Please design the arm that a servo's user hooks pushrods to. It sits on a 25-tooth spline, 5.9 mm over the teeth and 5.4 at their roots. With the shaft's end as datum, the spline runs back 3.2 mm to the face of a fixed tower 12.6 mm across, which the arm must not touch.

A pan-head screw, 2.6 x 8 mm with a head of 4.6 x 1.6, forms its thread in the shaft, where the pilot is 7.7 mm deep. The head should not stand proud.

Pushrods are 1.3 mm wire, and one place must take a 2 mm ball-link bolt. Users want a fine choice of radii from about 7.5 to 17 mm, and arms pointing both along and across the servo. The shaft can deliver 0.69 N m when jammed. Indoor use; 50,000 a year.

At 17.1 mm, the outermost hole, 0.69 N m is 40 N. An arm 2.2 mm thick, tapering outward from about 8 mm wide, then bends at roughly 20 MPa near the first hole. Glass-filled nylon carries that easily, and moulding forms the spline for nothing extra.

There are four arms in a cross. The two pairs have different hole pitches, 3.1 and 3.0 mm from different starts, so sixteen holes give eight radii. They are 1.4 mm wide; the outer one of one short arm is 2.0.

The spline socket is 2.9 mm deep and 0.02 mm tight on the diameter, a push fit without play, with a lead-in at its mouth. Its hub ends 0.3 mm short of the tower. The screw head sinks into a 1.7 mm well and clamps a 0.9 mm floor against the shaft's end. A ribbed groove takes material out of the thick hub.

The part in CadQuery (millimetres):

```python
"""Horn. z = 0 is its outer face, where the screw goes in; z runs toward the servo, and the shaft's end lies at z = 2.6."""

import math
import cadquery as cq

ROOT_BLEND = 0.3
SEAM_Z = 19.2  # a seam in the servo's case, measured from the horn's outer face
SPLINE_TEETH, SPLINE_D, SPLINE_ROOT = 25, 5.9, 5.4  # standard 25T servo spline
SHAFT_END = 16.6  # measured from that seam toward the horn
HORN_T, HORN_ROOT, HORN_TIP_R, HORN_TURN = 2.2, 4.1, 2.4, -2
HORN_ARMS = ((19.6, 7.8, 3.1), (19.0, 7.5, 3.0))  # across and along the case: reach, first hole, pitch
HORN_HOLES, HORN_HOLE, HORN_WIDE_HOLE = 4, 1.4, 2.0
HORN_HUB_D, HORN_HUB_H, SPLINE_TIGHT = 9.0, 5.5, 0.01
HORN_WELL_D, HORN_WELL_DEPTH, HORN_SCREW_HOLE = 5.6, 1.7, 2.8
HORN_GROOVE, HORN_GROOVE_DEPTH, HORN_RIBS, HORN_RIB_T = (7.1, 8.9), 0.9, 8, 0.6


def polar(radius, degrees):
    return radius * math.cos(math.radians(degrees)), radius * math.sin(math.radians(degrees))


def level(z):
    return cq.Workplane("XY", origin=(0, 0, z))


def spline_teeth(z, tight=0.0, first=90):
    pitch = 360 / SPLINE_TEETH
    flanks = ((SPLINE_ROOT, -0.4), (SPLINE_D, -0.1), (SPLINE_D, 0.1), (SPLINE_ROOT, 0.4))
    points = [polar(d / 2 - tight, first + (k + at) * pitch) for k in range(SPLINE_TEETH) for d, at in flanks]
    return level(z).polyline(points).close()


cross = level(0).moveTo(HORN_ROOT, -HORN_ROOT)
for k in range(4):
    tip = HORN_ARMS[k % 2][0] - HORN_TIP_R
    lean = math.degrees(math.atan2(HORN_ROOT - HORN_TIP_R, tip - HORN_ROOT))
    dx, dy = polar(HORN_TIP_R, 90 - lean)
    cos, sin = polar(1, 90 * k)
    b, c, d, e = [(x * cos - y * sin, x * sin + y * cos) for x, y in (
        (tip + dx, -dy), (tip + HORN_TIP_R, 0), (tip + dx, dy), (HORN_ROOT, HORN_ROOT))]
    cross = cross.lineTo(*b).threePointArc(c, d).lineTo(*e)

horn = (
    cross.close().extrude(HORN_T)
    .edges(cq.selectors.BoxSelector((-5, -5, 0.1), (5, 5, HORN_T - 0.1))).fillet(2.0)
    .faces("<Z").edges().fillet(0.3)
)
horn = (
    horn.union(level(HORN_T).circle(HORN_HUB_D / 2).extrude(HORN_HUB_H - HORN_T, taper=1))
    .edges(cq.selectors.BoxSelector((-1, -1, HORN_T - 0.01), (1, 1, HORN_T + 0.01))).fillet(ROOT_BLEND)
)

# Spline socket, a push fit
horn = horn.cut(spline_teeth(HORN_HUB_H, SPLINE_TIGHT, 90 - HORN_TURN).extrude(SEAM_Z - SHAFT_END - HORN_HUB_H))
horn = horn.cut(level(HORN_HUB_H).circle((SPLINE_D + 0.4) / 2).extrude(-0.45, taper=45))

# Screw well, and the ribbed groove round it
horn = horn.cut(level(0).circle(HORN_WELL_D / 2).extrude(HORN_WELL_DEPTH, taper=1))
horn = horn.cut(level(0).circle(HORN_SCREW_HOLE / 2).extrude(HORN_HUB_H))
ribs = level(0).polarArray(sum(HORN_GROOVE) / 4, 0, 360, HORN_RIBS).rect(2, HORN_RIB_T).extrude(HORN_GROOVE_DEPTH)
groove = level(0).circle(HORN_GROOVE[1] / 2).circle(HORN_GROOVE[0] / 2).extrude(HORN_GROOVE_DEPTH).cut(ribs)
horn = horn.cut(groove)

# Linkage holes; the outer one of one short arm is wider
holes = []
for k in range(4):
    _, first, pitch = HORN_ARMS[k % 2]
    holes += [polar(first + n * pitch, 90 * k) for n in range(HORN_HOLES)]
horn = horn.cut(level(0).pushPoints(holes).circle(HORN_HOLE / 2).extrude(HORN_T))
wide_y = -HORN_ARMS[1][1] - (HORN_HOLES - 1) * HORN_ARMS[1][2]
horn = horn.cut(level(0).center(0, wide_y).circle(HORN_WIDE_HOLE / 2).extrude(HORN_T))

result = horn
```
